The base carries a robot arm for a payload of 25 kg and bolts it to a pedestal. Heights are from the pedestal's top, positions from the vertical turning axis.

- Pedestal: 400 mm square, four M16 on a 298 mm square.
- Reducer: its fixed output face, 180 mm across, sits at 131 and takes ten M12 screws from below on a 140 mm circle. Its turning case is 250 mm across from 195 to 217. Fresh grease enters by a groove in the output face, at 56 mm radius.
- The turret turns above 217.
- A 60 mm cable tube on the axis is held from below by four M5 on a 76 mm circle.
- Connector box: vertical face 171.5 mm behind the axis, M6 at ±103 mm and heights 30 and 128. Cables enter here.
- A 28 mm stop pin on the turret, at 160 mm radius, reaches down to 188. Stop it within 2° past ±170°, at 15.3 kN.
- Tilting moment: 4,900 N m in an emergency stop.
- Hand tools must reach the cables inside with the arm bolted down.
- 2,000 a year.

The base has to be stiff and may be heavy, since it never moves in work. Ductile iron, sand-cast round a core, gives a hollow body with 18 mm walls; the joint faces are then milled.

In an emergency stop over a corner, one bolt sees up to 4,900 / (0.298 × √2) = 11.6 kN. The bolts sit on 22 mm pads at the corners of an 18 mm sole.

A deck, 27 mm thick under the reducer, takes the ten M12 screws from the open underside. Above it the drum is bored to 255 mm, which leaves 2.5 mm round the turning case, and it ends at 215, 2 mm below the turret.

The stop lug stands opposite the pin's zero position, so one lug serves both directions. A 48 mm round buttress backs it up to 182, just under the pin's path.

A 168 × 72 mm tunnel leads the cables in from the box, and a 46 mm window in each side lets a hand tool reach them. Four 8 mm holes through the deck drain it and also hold the casting on the mill. They drain it only down to 137: the milled ring round the reducer lies 3 mm lower, ends at 196 mm across, short of these holes, and by them alone would keep 3 mm of water at the reducer's joint. So four 6 mm holes on a 188 mm circle drain the ring itself. Widened to 236 mm, it would take in the 8 mm holes, but the cutter would then run into the screws that hold the casting there.

The part in build123d (millimetres):

```python
"""Base."""

import math
from functools import cache
from typing import NamedTuple
from build123d import *

PITCH = {3: 0.5, 4: 0.7, 5: 0.8, 6: 1, 8: 1.25, 10: 1.5, 12: 1.75, 16: 2}  # ISO metric coarse
TAP_DRILL = {3: 2.5, 4: 3.3, 5: 4.2, 6: 5, 8: 6.8, 10: 8.5, 12: 10.2}
CLEAR = {3: 3.4, 4: 4.5, 5: 5.5, 6: 6.6, 8: 9, 10: 11, 12: 13.5, 16: 18}
DRAFT = 2
STOCK = 3
LEAD_IN = 0.5
JIG_POINT = 118
TAPER = math.tan(math.radians(DRAFT))
SEAL_CONE = 2  # length to rise of the cone that leads a shaft into a lip seal


class Facing(NamedTuple):
    """A face that is open at both ends, milled flat over the span (u0, v0, u1, v1)."""
    plane: Plane
    span: tuple
    stock: float = STOCK


class Pocket(NamedTuple):
    """An outline milled down to the plane from a height above it."""
    plane: Plane
    outline: list
    height: float


class Bore(NamedTuple):
    """A round seat from top to bottom below the plane; cored is the diameter that is free before it is cut. A fit has a lead-in."""
    plane: Plane
    d: float
    top: float
    bottom: float
    cored: float = 0
    fit: bool = False
    at: tuple = (0, 0)


class Spigot(NamedTuple):
    """An outside diameter, milled from the plane down."""
    plane: Plane
    d: float
    depth: float


class Holes(NamedTuple):
    """Drilled, tapped or reamed holes; sink is a counterbore (diameter, height above the plane), passage a deeper tap drill, fine a pitch that isn't the coarse one, point the drill's angle, grade the reamer's."""
    plane: Plane
    points: list
    d: float
    depth: float
    kind: str = "drill"
    through: bool = True
    sink: tuple = ()
    passage: float = 0
    fine: float = 0
    point: float = 140
    grade: str = "H7"

    @property
    def pitch(self):
        return self.fine or PITCH.get(self.d, 0)

    @property
    def drill(self):
        return {"tap": self.d - self.fine if self.fine else TAP_DRILL.get(self.d), "ream": self.d - 0.2, "drill": self.d}[self.kind]

    @property
    def cut_depth(self):
        return self.depth + self.through * (2.2 * self.pitch if self.kind == "tap" else 1)

    @property
    def drill_depth(self):
        return self.passage or self.cut_depth + {"tap": 2 * self.pitch, "ream": 1, "drill": 0}[self.kind]


class Turned(NamedTuple):
    """A turned profile; cone is how much the radius of its far end is eased for a seal's lip."""
    start: float
    outside: list
    inside: list = []
    edge: float = LEAD_IN
    cone: float = 0


class Reducer(NamedTuple):
    """A two-stage cycloidal reducer with its main bearing and lip seal; bolt rings are (circle, count, thread).
    Grease passes along the cranks to a groove of radius grease_r in the output face."""
    name: str
    case: Turned
    carrier: Turned
    gear: Turned
    case_bolts: tuple
    grip: float
    carrier_bolts: tuple
    kg: float
    grease_r: float


def tapped(plane, points, d, depth, through=False, **more):
    return Holes(plane, points, d, depth, "tap", through, **more)


def zero_mark(plane, at=(0, 0), **more):
    """One of two witness dots that line up across a joint at its zero"""
    return Holes(plane, [at], 3, 1.5, through=False, **more)


def polar(r, angle, at=(0, 0)):
    return at[0] + r * math.cos(math.radians(angle)), at[1] + r * math.sin(math.radians(angle))


def ring(circle, count, first=None, at=(0, 0)):
    return [polar(circle / 2, (180 / count if first is None else first) + 360 * k / count, at) for k in range(count)]


def oblong(u0, v0, u1, v1, r):
    return [(u0 + r, v0 + r, r), (u1 - r, v0 + r, r), (u1 - r, v1 - r, r), (u0 + r, v1 - r, r)]


def octagon(half, flat, r):
    a, b = half - r, flat - 0.4 * r
    return [(u, v, r) for u, v in ((a, -b), (a, b), (b, a), (-b, a), (-a, b), (-a, -b), (-b, -a), (b, -a))]


def inset(outline, by):
    return [(u, v, r - by) for u, v, r in outline]


def both_sides(*points):
    return [(u, side * v) for u, v in points for side in (1, -1)]


def level(z, x=0, y=0):
    return Plane((x, y, z), (1, 0, 0), (0, 0, 1))


def near(y, x=0, z=0):
    return Plane((x, y, z), (1, 0, 0), (0, -1, 0))


def rear(x, y=0, z=0):
    return Plane((x, y, z), (0, 1, 0), (1, 0, 0))


def back(plane):
    return Plane(plane.origin, plane.x_dir, -plane.z_dir)


def far(y, x=0, z=0):
    return back(near(y, x, z))


BEARING_FIT = 0.01
SLIDE_FIT = 0.02
GREASE_HOLE = 5
J1_REDUCER = Reducer("hollow two-stage cycloidal reducer 36.75:1, 980 N m, with seal and main bearing for 2450 N m, 4900 momentary", Turned(-8, [(210, 0), (250, 22), (210, 72)]),
                     Turned(-4, [(180, 86)], [(100 + SLIDE_FIT, 8), (92, 10), (82, 26), (66, 86)]), Turned(-51, [(80 + BEARING_FIT, -41), (80, -22), (104, -16), (84, -2), (80 + BEARING_FIT, 24)], [(64, 24)]), (230, 12, 10), 22, (140, 10, 12), 21, 56)
FOOT, FOOT_HOLES, FOOT_T, BASE_SHOULDER, BASE_TOP, DRUM_R, BASE_WALL = 343, 298, 22, 150, 215, 135, 18
SKIRT_LOW, SKIRT_HIGH, SOLE, SOLE_T = (160, 102), (138, 57), 165, 18  # half width and half flat
DECK, J1_SEAT, DRUM_BORE = (104, 134), 131, 255
TUNNEL_HALF, TUNNEL = 114, oblong(-84, 24, 84, 96, 12)
FRONT_LUG, FRONT_LUG_Z = [(-158, 0, 20), (-120, 0, 26)], (120, 146)
CLIP_POST = (108, -16, 62)
J1_STOP_ANGLE = -30
J1_LUG_TOP = 202
J1_BUTTRESS_TOP = 182
J1_LUG, J1_BUTTRESS = [(*polar(r, J1_STOP_ANGLE), 11.5) for r in (128, 168)], [(*polar(150, J1_STOP_ANGLE), 24)]
BASE_MARK = zero_mark(far(DRUM_R, 0, BASE_TOP - 7), point=JIG_POINT)
SKIRT_LEAN = math.degrees(math.atan2(SKIRT_LOW[0] - SKIRT_HIGH[0], BASE_SHOULDER - SOLE_T))
SIDE_PLATE = oblong(-43, -35, 43, 35, 14)
SIDE_PLATE_UP = 61
SIDE_WINDOW = 46
SIDE_FACES = [Plane(Rot(0, 0, turn) * Pos(0, -SKIRT_LOW[0], SOLE_T) * Rot(90 - SKIRT_LEAN, 0, 0) * Pos(0, SIDE_PLATE_UP, -2)) for turn in (0, 180)]
SIDE_TAPS = [tapped(face, [(-36, 0), (36, 0)], 5, BASE_WALL - 1, True) for face in SIDE_FACES]
FLOOR_HOLES = Holes(level(FOOT_T), both_sides((FOOT_HOLES / 2, FOOT_HOLES / 2), (-FOOT_HOLES / 2, FOOT_HOLES / 2)), CLEAR[16], 0, through=False, sink=(36, STOCK))
DECK_HOLES = Holes(back(level(DECK[0])), ring(*J1_REDUCER.carrier_bolts[:2]), CLEAR[12], DECK[1] - DECK[0] + STOCK + 1)
TUBE_TAPS = tapped(back(level(DECK[0])), ring(76, 4), 5, 10)
BOX_TAPS = tapped(rear(FOOT / 2), [(y, z) for y in (-103, 103) for z in (30, 128)], 6, 14)
BASE_CLIP_TAP = tapped(back(level(CLIP_POST[2], *CLIP_POST[:2])), [(0, 0)], 5, 12)
EARTH_TAP = BASE_CLIP_TAP._replace(points=[(15, 0)])
DECK_DRAINS = Holes(level(DECK[1] + STOCK), ring(226, 4), 8, DECK[1] - DECK[0] + 2 * STOCK)  # also hold the casting on the mill
RING_DRAINS = Holes(level(DECK[1]), ring(188, 4), 6, DECK[1] - DECK[0] + STOCK)  # drain the milled ring round the reducer, which lies lower
J1_GREASE_AT, J1_GREASE_Z = polar(J1_REDUCER.grease_r, 68), 121  # fresh grease enters under the reducer and leaves by the turret
J1_GREASE_WAY = Holes(level(J1_SEAT), [J1_GREASE_AT], GREASE_HOLE, J1_SEAT - J1_GREASE_Z, through=False)
BASE_PLUG = tapped(far(144, J1_GREASE_AT[0], J1_GREASE_Z), [(0, 0)], 8, 12, passage=94, point=JIG_POINT)
BASE_CUTS = [
    Facing(back(level(0)), (-175, -180, 183, 175), 6), Bore(back(level(DECK[0])), 162, -STOCK, 0, 54), Bore(BASE_CLIP_TAP.plane, 56, -STOCK, 0, at=(0, -8)),
    Holes(back(level(0)), FLOOR_HOLES.points, CLEAR[16], FOOT_T + STOCK), DECK_HOLES, TUBE_TAPS, BASE_CLIP_TAP, EARTH_TAP,
    Bore(level(BASE_TOP), 290, -STOCK, 0, 240), Bore(level(BASE_TOP), DRUM_BORE, 0, 34, DRUM_BORE - 2 * STOCK),
    Bore(level(DECK[1]), 196, -STOCK, 0, 54), Bore(level(DECK[1]), 180, 0, DECK[1] - J1_SEAT, 54, True), Bore(level(J1_SEAT), 60, 0, J1_SEAT - DECK[0] + 1, 54, True),
    J1_GREASE_WAY, FLOOR_HOLES, Facing(rear(FOOT / 2), (-120, -5, 120, 156), 6), BOX_TAPS,
    *(cut for face, taps in zip(SIDE_FACES, SIDE_TAPS) for cut in (Pocket(face, inset(SIDE_PLATE, -1), 2), Bore(face, SIDE_WINDOW, 0, BASE_WALL), taps))]


def belt(outline):
    """For each circle of an outline: where the belt meets it, the middle of its arc, and where the belt leaves it."""
    normals = [math.degrees(math.atan2(b[1] - a[1], b[0] - a[0]) - math.acos((a[2] - b[2]) / math.dist(a[:2], b[:2]))) for a, b in zip(outline, outline[1:] + outline[:1])]
    arcs = []
    for k, circle in enumerate(outline):
        sweep_angle = (normals[k] - normals[k - 1]) % 360 - 360 * (circle[2] < 0)
        arcs.append([polar(circle[2], normals[k - 1] + share * sweep_angle, circle) for share in (0, 0.5, 1)])
    return arcs


def sketch(plane, outline):
    with BuildSketch(plane) as drawn:
        if len(outline) == 1:
            with Locations(outline[0][:2]):
                Circle(outline[0][2])
        else:
            arcs = belt(outline)
            with BuildLine():
                for arc, following in zip(arcs, arcs[1:] + arcs[:1]):
                    ThreePointArc(*arc)
                    Line(arc[2], following[0])
            make_face()
    return drawn.sketch.face()


def polygon(plane, points):
    return plane * Face(Wire.make_polygon(points))


def section(plane, outline):
    """An outline for a loft: its edges keep the order of its circles, so that like arcs join."""
    if len(outline) == 1:
        return sketch(plane, outline)
    arcs = belt(outline)
    return plane * Face(Wire([edge for arc, following in zip(arcs, arcs[1:] + arcs[:1]) for edge in (Edge.make_three_point_arc(*arc), Edge.make_line(arc[2], following[0]))], sequenced=True))


def lofted(*rows, ruled=True):
    with BuildPart() as body:
        loft([section(*row) for row in rows], ruled=ruled)
    return body.part


def boss(plane, outline, height, edge=0, taper=TAPER):
    """An outline raised from its plane with draft, and rounded at the top."""
    with BuildPart() as body:
        loft([section(plane, outline), section(plane.offset(height), inset(outline, abs(height) * taper))], ruled=True)
        if edge:
            fillet(body.faces().sort_by(Axis(plane.origin, plane.z_dir * height))[-1].edges(), edge)
    return body.part


def blended(body, addition, radius):
    """Two bodies joined by a casting's fillet."""
    with BuildPart() as joined:
        add([body, addition])
        fillet(new_edges(body, addition, combined=joined.part), radius)
    return joined.part


def spun(plane, points):
    """Points (radius, height) revolved about the plane's normal."""
    with BuildPart() as body:
        revolve(polygon(Plane(plane.origin, plane.x_dir, -plane.y_dir), points), Axis(plane.origin, plane.z_dir))
    return body.part


def flank(start, steps, edge, side):
    """The (radius, height) points of an outside (side 1) or a bore (side -1), with every standing corner chamfered."""
    points, low = [], start
    for k, (d, high) in enumerate(steps):
        r = d / 2
        points += [(r - side * edge, low), (r, low + edge)] if edge and (k == 0 or side * (d - steps[k - 1][0]) > 2 * edge) else [(r, low)]
        points += [(r, high - edge), (r - side * edge, high)] if edge and (k == len(steps) - 1 or side * (d - steps[k + 1][0]) > 2 * edge) else [(r, high)]
        low = high
    return points


def outer_flank(shape):
    points, (d, end) = flank(shape.start, shape.outside, shape.edge, 1), shape.outside[-1]
    return [*points[:-2], (d / 2, end - SEAL_CONE * shape.cone), (d / 2 - shape.cone, end)] if shape.cone else points


def profile(shape):
    bore = flank(shape.start, shape.inside, shape.edge, -1) if shape.inside else [(0, shape.start), (0, shape.outside[-1][1])]
    return outer_flank(shape) + bore[::-1]


def rod(plane, start, *steps):
    return spun(plane, profile(Turned(start, list(steps), edge=0)))


def moved(plane, at):
    return Plane(plane.from_local_coords(at), plane.x_dir, plane.z_dir)


def prism(plane, outline, height):
    return Solid.extrude(section(plane, outline), plane.z_dir * height)


def machined(cuts):
    """What facings, pockets, bores and holes take away."""
    solids = []
    for cut in cuts:
        if isinstance(cut, Facing):
            solids.append(prism(cut.plane, oblong(*cut.span, 1), cut.stock + 1))
        elif isinstance(cut, Pocket):
            solids.append(prism(cut.plane, cut.outline, cut.height + 1))
        elif isinstance(cut, Spigot):
            solids.append(spun(cut.plane, profile(Turned(-cut.depth, [(cut.d + 24, 1)], [(cut.d, 1)], 0))))
        elif isinstance(cut, Bore):
            r, lead = cut.d / 2, LEAD_IN * cut.fit
            mouth = [(r, -cut.top - lead), (r + 2 * lead, lead - cut.top), (0, lead - cut.top)] if lead else [(r, 0.5 - cut.top), (0, 0.5 - cut.top)]
            solids.append(spun(moved(cut.plane, cut.at), [(0, -cut.bottom), (r, -cut.bottom), *mouth]))
        else:
            r, core = cut.d / 2, cut.drill / 2
            points = [(0, -cut.drill_depth - core / math.tan(math.radians(cut.point / 2))), (core, -cut.drill_depth)]
            points += [(core, -cut.cut_depth), (r, -cut.cut_depth)] if r > core else []
            wide, high = cut.sink or (cut.d, 0.5)
            points += [(r, 0), (wide / 2, 0)] if wide > cut.d else []
            hole = spun(Plane.XY, [*points, (wide / 2, high + 0.5), (0, high + 0.5)])
            solids += [moved(cut.plane, at) * hole for at in cut.points]
    return [solid for shape in solids for solid in shape.solids()]


def skirt(wall=0, low=SOLE_T, high=BASE_SHOULDER):
    def row(z):
        share = (z - SOLE_T) / (BASE_SHOULDER - SOLE_T)
        return level(z), inset(octagon(*(a + (b - a) * share for a, b in zip(SKIRT_LOW, SKIRT_HIGH)), 16 + wall), wall)
    return lofted(row(low), row(high))


@cache
def base_skin():
    with BuildPart() as skin:
        add(blended(boss(level(-STOCK), oblong(-SOLE, -SOLE, SOLE, SOLE, 30), SOLE_T + STOCK, 3), skirt(low=SOLE_T - 4), 1.5))
        for x, y in FLOOR_HOLES.points:
            add(boss(level(-STOCK), [(x, y, (FOOT - FOOT_HOLES) / 2), (0.75 * x, 0.75 * y, 34)], FOOT_T + 2 * STOCK, 3))
        add(boss(level(BASE_SHOULDER - 2), [(0, 0, DRUM_R + 2)], BASE_TOP + STOCK - BASE_SHOULDER + 2))
        add(boss(level(-STOCK), oblong(20, -TUNNEL_HALF - 2, FOOT / 2 + 5, TUNNEL_HALF + 2, 8), BASE_SHOULDER + STOCK + 2, 3, 0.6 * TAPER))
        for at in both_sides((146, TUNNEL_HALF - 2)):
            add(boss(level(SOLE_T - 4), [(*at, 16)], FOOT_T + STOCK - SOLE_T + 3, 3))
        add(boss(level(FRONT_LUG_Z[0]), FRONT_LUG, FRONT_LUG_Z[1] - FRONT_LUG_Z[0], 6))
        add(boss(level(BASE_SHOULDER), J1_LUG, J1_LUG_TOP - BASE_SHOULDER, 3))
        add(boss(level(BASE_SHOULDER), J1_BUTTRESS, J1_BUTTRESS_TOP - BASE_SHOULDER, 4))
    return skin.part


@cache
def base_cores():
    with BuildPart() as core:
        add(skirt(BASE_WALL, -STOCK - 2, DECK[0] - STOCK))
        fillet(core.faces().sort_by(Axis.Z)[-1].edges(), 4)
        add(prism(rear(100), TUNNEL, 110))
        add(boss(level(DECK[0], CLIP_POST[0], CLIP_POST[1] + 8), [(0, 0, 26)], CLIP_POST[2] - STOCK - DECK[0]), mode=Mode.SUBTRACT)
        add(rod(Plane.XY, DECK[0] - 10, (54, DECK[1] + STOCK), (DRUM_BORE - 2 * STOCK, BASE_TOP + STOCK + 2)))
    return [core.part]


skin = base_skin()
cores = base_cores()
cuts = [*BASE_CUTS, DECK_DRAINS, RING_DRAINS, BASE_MARK, BASE_PLUG]

with BuildPart() as piece:
    add(skin)
    for core in cores:
        add(core, mode=Mode.SUBTRACT)
    for stock in machined(cut for cut in cuts if isinstance(cut, (Facing, Pocket))):
        add(stock, mode=Mode.SUBTRACT)
    for kinds in ((Bore, Spigot), Holes):
        add(machined(cut for cut in cuts if isinstance(cut, kinds)), mode=Mode.SUBTRACT)

result = piece.part
```
